- Body of a small vane pump that feeds oil to a vacuum pump's bearings and valves.
- Datum: shaft axis and the iron stator's face, x = 0, motor toward +x. Seen from the motor, y right, z up.
- Shaft: 27 mm to x = 14, then 20 mm; 1,440 rpm, anticlockwise. A phenolic blade, 30.4 mm long and 7.92 wide, slides through it from x = 0 to 8.
- Stator: 5 mm ports at (0, -19), in, and (-3, 19), out. On a radius of 31 mm, M5 threads at 90, 210 and 330° clockwise from the top, and 4 mm pins at 60 and 240°, standing out 5 mm.
- Seal carrier: seats at x = 18, with a spigot 41.96 × 3 mm. Its shaft seal needs oil.
- Adaptor: a wall 13 mm thick with a 74 mm hole, which this part centres on the shaft.
- Oil at up to 1 bar gauge must not leak out.
- 3,000 a year.

The housing pumps oil, and it also lines up three neighbours: stator, adaptor and seal carrier. So it is a turned ring of cast iron, 18 mm long, a hard and oily track for the blade.

The pump bore is 31 mm across and 8 deep, set 1.9 mm to the right. On the left it alone would pass the shaft at 15.5 - 1.9 - 13.5 = 0.1 mm, but the 27.4 mm bore for the seal's oil runs through to the stator's face and widens the gap to 13.7 - 13.5 = 0.2 mm; on the right the pump bore leaves 3.9 mm, through which the blade carries oil upward. Its shortest chord through the shaft's axis is 30.8 mm, so the 30.4 mm blade never jams. Notches 4 mm deep join the bore to both ports.

Turned half round, the pump would work backwards. The two pins would allow that, but the three screws then miss their threads.

Outside, 73.94 mm fits the adaptor's hole closely. At the far end a 42 mm register takes the carrier. Between them a 27.4 mm bore lets oil past the shaft to the seal. A groove in the face toward the stator holds an O-ring round the ports.

The model, in build123d:

```python
"""Oil pump housing."""

import math
from typing import NamedTuple
from build123d import *

INCH = 25.4
GROOVE_W, GROOVE_H = 5 / 32 * INCH, 2.3  # face groove for a cord of 3


def polar(r, angle, z=0):
    """(y, z) at an angle from the top toward +y."""
    return r * math.sin(math.radians(angle)), z + r * math.cos(math.radians(angle))


OIL_ROTOR = 27
OIL_BORE = 31
OIL_E = 1.9
OIL_L = 8
HOUSING_D = 74
HOUSING_L = 18
HOUSING_SEAL_D = 50.5
HOUSING_SEAL_W = 1 / 8 * INCH
HOUSING_SEAL_H = 1.5
REGISTER_D, REGISTER_L = 42, 3  # the seal carrier's spigot in the housing
HOUSING_SCREWS, HOUSING_PINS = [polar(31, a) for a in (90, 210, 330)], [polar(31, a) for a in (60, 240)]  # together they fit one way only
OIL_IN = (0, -19)
OIL_OUT = (-3, 19)
PIN_D = 4
PIN_L = 10
PX = (1, 0, 0)
LEAD_SLOPE = math.tan(math.radians(30))


class Holes(NamedTuple):
    """Like holes: drill (pointed), flat (flat floor), ream, or tap (d and pitch of the thread). lead: width of a 30 degree lead-in for a seal."""
    name: str
    kind: str
    way: tuple
    places: list
    d: float
    depth: float
    pitch: float = 0
    lead: float = 0

    @property
    def pilot(self):
        """Diameter and full depth of the drill that goes first."""
        if self.kind == "tap":
            return round(self.d - self.pitch, 1) if self.d < 14 else round(2 * (self.d - self.pitch)) / 2, self.depth + 2 * self.pitch
        return (self.d - (0.2 if self.d < 13 else 0.5), self.depth + 1) if self.kind == "ream" else (self.d, self.depth)

    @property
    def point(self):
        """Height of that drill's tip."""
        return 0.3 * self.pilot[0] if self.kind in ("drill", "tap") and self.pilot[0] <= 25 else 0


def at_x(x, places):
    return [(x, y, z) for y, z in places]


def drill(table):
    """Cuts a table of holes in the part being built."""
    for holes in table:
        (pilot, deep), r = holes.pilot, holes.d / 2
        step = [(r, holes.depth), (pilot / 2, holes.depth)] if pilot < holes.d else []
        mouth = [(r + holes.lead, 0), (r, holes.lead / LEAD_SLOPE)] if holes.lead else [(r, 0)]
        tool = turned([(0, 0), *mouth, *step, (pilot / 2, deep), (0, deep + holes.point)])
        add([Plane(place, z_dir=holes.way) * tool for place in holes.places], mode=Mode.SUBTRACT)


def prism(outline, start, end, taper=0, plane=Plane.YZ):
    """An outline drawn out along the plane's normal, narrowing toward its end."""
    with BuildPart() as body:
        with BuildSketch():
            add(outline)
        extrude(amount=end - start)
    solids = body.solids()
    if taper:
        solids = [s.draft([f for f in s.faces() if abs(f.normal_at().Z) < 0.5], Plane.XY, math.copysign(taper, end - start)) for s in solids]
    return plane.offset(start) * Part(solids)


def turned(profile, plane=Plane.XY):
    """A profile of (radius, height) revolved about the plane's normal."""
    with BuildPart() as body:
        with BuildSketch(Plane.XZ):
            with BuildLine():
                Polyline(*profile, close=True)
            make_face()
        revolve(axis=Axis.Z)
    return plane * body.part


def disc(d, *places, bore=0):
    with BuildSketch() as sketch:
        with Locations(*places or [(0, 0)]):
            Circle(d / 2)
            if bore:
                Circle(bore / 2, mode=Mode.SUBTRACT)
    return sketch.sketch


def track(points, width):
    """What a cutter of that width sweeps along the points."""
    with BuildSketch() as sketch:
        for a, b in zip(points, points[1:]):
            a, b = Vector(a), Vector(b)
            with Locations((a + b) / 2):
                SlotCenterToCenter((b - a).length, width, rotation=math.degrees(math.atan2(b.Y - a.Y, b.X - a.X)))
    return sketch.sketch


def groove(x, way, d, place, width=GROOVE_W, deep=GROOVE_H):
    return prism(disc(d + width, place, bore=d - width), x, x + way * deep)


HOUSING_HOLES = [Holes("screws", "drill", PX, at_x(0, HOUSING_SCREWS), 5.5, HOUSING_L + 1), Holes("pins", "ream", PX, at_x(0, HOUSING_PINS), PIN_D, PIN_L / 2 + 1)]
OIL_NOTCHES = [[port, (port[0], port[1] * 0.6)] for port in (OIL_IN, OIL_OUT)]
OIL_NOTCH_W, HOUSING_BORE = 3 / 16 * INCH, OIL_ROTOR + 0.4  # the bore clears the shaft, and lets oil through to the outer seal
HOUSING_OUTSIDE = [(HOUSING_D / 2 - 0.03, 0), (HOUSING_D / 2 - 0.03, HOUSING_L - 1), (HOUSING_D / 2 - 1.03, HOUSING_L)]
HOUSING_INSIDE = [(REGISTER_D / 2 + 0.5, HOUSING_L), (REGISTER_D / 2, HOUSING_L - 0.5), (REGISTER_D / 2, HOUSING_L - REGISTER_L - 1),
                  (HOUSING_BORE / 2, HOUSING_L - REGISTER_L - 1), (HOUSING_BORE / 2, 0)]

with BuildPart() as housing:
    add(turned(HOUSING_OUTSIDE + HOUSING_INSIDE, Plane.YZ))
    add(prism(disc(OIL_BORE, (OIL_E, 0)), 0, OIL_L), mode=Mode.SUBTRACT)
    for notch in OIL_NOTCHES:
        add(prism(track(notch, OIL_NOTCH_W), 0, OIL_L / 2), mode=Mode.SUBTRACT)
    add(groove(0, 1, HOUSING_SEAL_D, (0, 0), HOUSING_SEAL_W, HOUSING_SEAL_H), mode=Mode.SUBTRACT)
    drill(HOUSING_HOLES)

result = housing.part
```
